A coil spring nearly 0.8 m long lies inside an aluminium awning roller. On the road it would rattle against the ribs in the tube. This part lies between them.

Datum: tube axis; angles from the tube's cloth slot.
- Tube bore: 60.5 mm.
- Ribs round the slot, from -19 to +11 degrees, reach in to a radius of 21.9 mm. A screw port at 180 degrees reaches in to 23.8 mm.
- Plugs close the tube; their inner faces are 832 mm apart.
- Spring: 42.2 mm outside when it is pushed in, unwound; it shrinks to 40.4 mm in use. Coiling scatter is 0.4 mm.
- It must stay put without fasteners and turn with the tube.
- Up to 80 °C in a closed case in the sun; assembled at 20 °C.
- 30,000 a year.

A quiet, slippery liner of constant section is an extrusion job. HDPE with a 1.2 mm wall does it.

The section is an open channel from 28 to 332 degrees. The gap clears the slot's ribs and lets the channel spring. Four feet, at 28, 130, 230 and 332 degrees, reach 0.3 mm beyond the tube's bore, so they grip it once the sleeve is pushed in.

The channel's inside diameter is 43.8 mm free and about 43.2 mm with the feet sprung. That leaves 1 mm round the unwound spring for the scatter of coil and extrusion. Outside, the channel passes the screw port with 0.7 mm to spare.

The sleeve is 820 mm long, 12 mm less than the space. Polyethylene grows about 820 × 0.00015 × 60 = 7 mm from 20 to 80 °C, so it does not jam between the plugs.

The part in OpenSCAD (millimetres):

```openscad
// Spring sleeve.

$fn = 96;

CASE_L = 888;
TUBE_D = 63.5;
TUBE_T = 1.5;
TUBE_X = -15;
TUBE_L = CASE_L + 2 * TUBE_X;
TUBE_BORE = TUBE_D - 2 * TUBE_T;
PLUG_L = 13;
COIL_X = TUBE_L / 2 - PLUG_L;
SLEEVE_R = 22.5;
SLEEVE_T = 1.2;
SLEEVE_GRIP = 0.3;
SLEEVE_FEET = [28, 130, 230, 332];  // its feet are sprung into the tube
SLEEVE_L = 2 * (COIL_X - 6);  // short of the plugs, with room to grow in the heat

HALF_T = SLEEVE_T / 2;
FOOT_R = (TUBE_BORE - SLEEVE_T) / 2 + SLEEVE_GRIP;

first = SLEEVE_FEET[0];
last = SLEEVE_FEET[len(SLEEVE_FEET) - 1];

// The point at a radius along an angle.
function polar(radius, angle) = radius * [cos(angle), sin(angle)];

// A foot with a round tip, and a round root in the wall of the sleeve.
module foot(angle) {
    rotate(angle)
        hull()
            for (r = [SLEEVE_R, FOOT_R])
                translate([r, 0])
                    circle(r = HALF_T);
}

// The wall of the sleeve, open between the last foot and the first.
module wall() {
    polygon(concat(
        [for (a = [first:1:last]) polar(SLEEVE_R + HALF_T, a)],
        [for (a = [last:-1:first]) polar(SLEEVE_R - HALF_T, a)]
    ));
}

rotate([90, 0, 90])
    linear_extrude(height = SLEEVE_L, center = true)
        union() {
            wall();
            for (angle = SLEEVE_FEET)
                foot(angle);
        }
```
